The shaft of a servo motor carries rotor, bearings, resolver and coupling. Datum: the motor's flange face, rearward positive.

- Shaft end: the standard 32 k6 x 58, with an M12 centre thread 28 deep.
- Coupling hub: bore 32 H7, clamps by friction from -50 to -16.
- Seal lips run on 38 mm, between 0.5 and 7.5.
- Front bearing 40 x 18, from 16 to 34, fixed both ways. It must come off forwards after a 40 x 1.75 circlip is removed.
- Rotor: steel sheets, bore 45, from 52 to 202, the length varying by one 2 mm sheet; a 6 mm aluminium plate at each end, bore 44.94. All go on hot from the rear, without keys.
- Rear bearing 30 x 16, from 224 to 240.
- Resolver rotor, bore 17, from 254 to 274, then an M16 x 1 nut.
- Loads: 120 N m; 1,300 N across at -29; 400 N along the shaft.
- 3,000 rpm, 400 shafts a year.

The diameters fall away from a single 52 mm shoulder, so everything slides on from its own end. I turn the shaft from C45 bar, harden the seal's track, and grind the track and the seats. The track is plunge-ground, since a spiral left by the tool would pump past the lips.

The weakest place is the undercut behind the 32 mm end, 31.4 mm across. Shear there is 16 × 120,000 / (π × 31.4³) = 20 MPa, and the side load adds 12 MPa of bending. C45 has ample margin.

The end reaches -58. With the hub's bore starting at -50, 8 mm of the shaft stands in among the jaws and fouls the coupling's spider: in this size, 28, the spider's hole is 30 mm and the shaft is 32 mm. So I ask the hub's designer to set the hub 8 mm further forward than the brief has it, from -58 to -24, flush with the shaft's end. The shaft suits that place as it is: its 32 mm seat runs from -57 to -2.

The shoulder runs from 34 to 46: its front face locates the bearing, its rear face the rotor. The rotor's seat is 45.06 mm, 0.06 over the sheets and 0.12 over the plates, so friction carries the torque without backlash. It ends at 212, 4 mm beyond the nominal stack, for the spread in length.

The seal's track is 38 mm, so the 40 mm bearing passes it freely; a short cone leads up to the seat. A groove 37.5 mm in diameter holds the circlip. Undercuts 0.3 mm deep give the grinding wheel its run-out.

The part in CadQuery (millimetres):

```python
"""Shaft."""

import math
import cadquery as cq

FLANGE_T = 12.5
LEAD_IN = 1
EDGE_BREAK = 0.5
PITCH = {2.5: 0.45, 3: 0.5, 4: 0.7, 5: 0.8, 6: 1, 12: 1.75}
DRILL_POINT = 0.3  # height of a 118 degree point over the drill's diameter
FRONT_BEARING = (40, 80, 18)  # 6208
FRONT_BEARING_Z = 16
CIRCLIP_GROOVE_D, CIRCLIP_GROOVE_W, CIRCLIP_LAND = 37.5, 1.85, 3.8  # DIN 471 40 x 1.75
HOUSING_L = 239.5
CORE_Z, CORE_L = 52, 150
CORE_SHRINK = 0.06
BALANCE_T, CORE_SEAT_SPARE = 6, 4  # the sheets are stacked to length, within one sheet
END_D, END_L = 32, 58
CENTRE_THREAD, CENTRE_THREAD_L, CENTRE_MOUTH = 12, 28, 14
SHOULDER_D, CORE_SEAT_D, NECK_D, STEP_D = 52, 45, 36, 24
UNDERCUT_W, UNDERCUT_DEPTH = 2, 0.3
K6 = 0.01  # bearing seats stand this much over size
TRACK_D = 38  # the seal's track; bearing and circlip pass over it freely
REAR_BEARING = (30, 62, 16)  # 6206
REAR_BEARING_Z = 224
TAIL_THREAD = 16
TAIL_RELIEF_D = 14.5
TAIL_END = 283
TAIL_CENTRE = 6
REAR_PAD = 5
RESOLVER_L = 20
RESOLVER_BORE = 17
RESOLVER_RIM_T = 3
REAR_Z = FLANGE_T + HOUSING_L
CLAMP_Z = FRONT_BEARING_Z + FRONT_BEARING[2]
WAVE_Z = REAR_BEARING_Z + REAR_BEARING[2]
GROOVE_Z = FRONT_BEARING_Z - CIRCLIP_GROOVE_W
LAND_Z = GROOVE_Z - CIRCLIP_LAND
TRACK_END = LAND_Z - LEAD_IN  # from here a cone leads bearing and circlip up to their seat
RESOLVER_Z = REAR_Z + REAR_PAD - RESOLVER_RIM_T
NUT_Z = RESOLVER_Z + RESOLVER_L


def turned(points):
    """A round piece from half its section, as (radius, z)."""
    return cq.Workplane("XZ").polyline(points).close().revolve(360, (0, 0), (0, 1))


def drill_depth(d, thread):
    return thread + 2 * PITCH[d]


def tapped_hole(d, thread):
    """A blind tapped hole that runs from z = 0 downward."""
    core, depth = round(d - PITCH[d], 1), drill_depth(d, thread)
    return turned([(0, 0), (d / 2, 0), (d / 2, -thread), (core / 2, -thread), (core / 2, -depth), (0, -depth - DRILL_POINT * core)])


CORE_SEAT_Z = (CORE_Z - BALANCE_T, CORE_Z + CORE_L + BALANCE_T + CORE_SEAT_SPARE)
SEATS = [
    (END_D + K6, 0, -END_L), (FRONT_BEARING[0] + K6, CLAMP_Z, LAND_Z), (CORE_SEAT_D + CORE_SHRINK, *CORE_SEAT_Z),
    (REAR_BEARING[0] + K6, REAR_BEARING_Z, WAVE_Z), (RESOLVER_BORE - 0.02, RESOLVER_Z, NUT_Z - UNDERCUT_W)]


def seat(d, shoulder, end):
    """A ground seat from the undercut at its shoulder to the lead-in at its end."""
    r, way = d / 2, math.copysign(1, end - shoulder)
    return [(r - UNDERCUT_DEPTH, shoulder), (r - UNDERCUT_DEPTH, shoulder + way * UNDERCUT_W), (r, shoulder + way * UNDERCUT_W), (r, end - way * LEAD_IN), (r - EDGE_BREAK, end)]


track = [(TRACK_D / 2 - EDGE_BREAK, 0), (TRACK_D / 2, LEAD_IN), (TRACK_D / 2, TRACK_END)]
front = seat(*SEATS[0])[::-1] + track + seat(*SEATS[1])[-2::-1] + [(SHOULDER_D / 2, CLAMP_Z), (SHOULDER_D / 2, CORE_SEAT_Z[0])]
rear = seat(*SEATS[2]) + [(NECK_D / 2, CORE_SEAT_Z[1]), (NECK_D / 2, REAR_BEARING_Z)] + seat(*SEATS[3]) + [(STEP_D / 2, WAVE_Z), (STEP_D / 2, RESOLVER_Z)] + seat(*SEATS[4])
tail = [(TAIL_RELIEF_D / 2, NUT_Z - UNDERCUT_W), (TAIL_RELIEF_D / 2, NUT_Z), (TAIL_THREAD / 2, NUT_Z), (TAIL_THREAD / 2, TAIL_END - LEAD_IN), (TAIL_THREAD / 2 - LEAD_IN, TAIL_END)]
# centre for turning and grinding
centre = [(TAIL_CENTRE / 2, TAIL_END), (0, TAIL_END - TAIL_CENTRE * math.sin(math.radians(60)))]
shaft = turned([(0, -END_L)] + front + rear + tail + centre)

# the tapped centre hole enters from the coupling's end
shaft = shaft.cut(tapped_hole(CENTRE_THREAD, CENTRE_THREAD_L).rotate((0, 0, 0), (1, 0, 0), 180).translate((0, 0, -END_L)))
shaft = shaft.copyWorkplane(cq.Workplane("YX", origin=(0, 0, -END_L))).cskHole(2, CENTRE_MOUTH, 60, depth=CENTRE_THREAD)

# the circlip's groove
groove = (
    cq.Workplane("XY", origin=(0, 0, GROOVE_Z))
    .circle(SHOULDER_D / 2)
    .circle(CIRCLIP_GROOVE_D / 2)
    .extrude(CIRCLIP_GROOVE_W)
)

result = shaft.cut(groove)
```
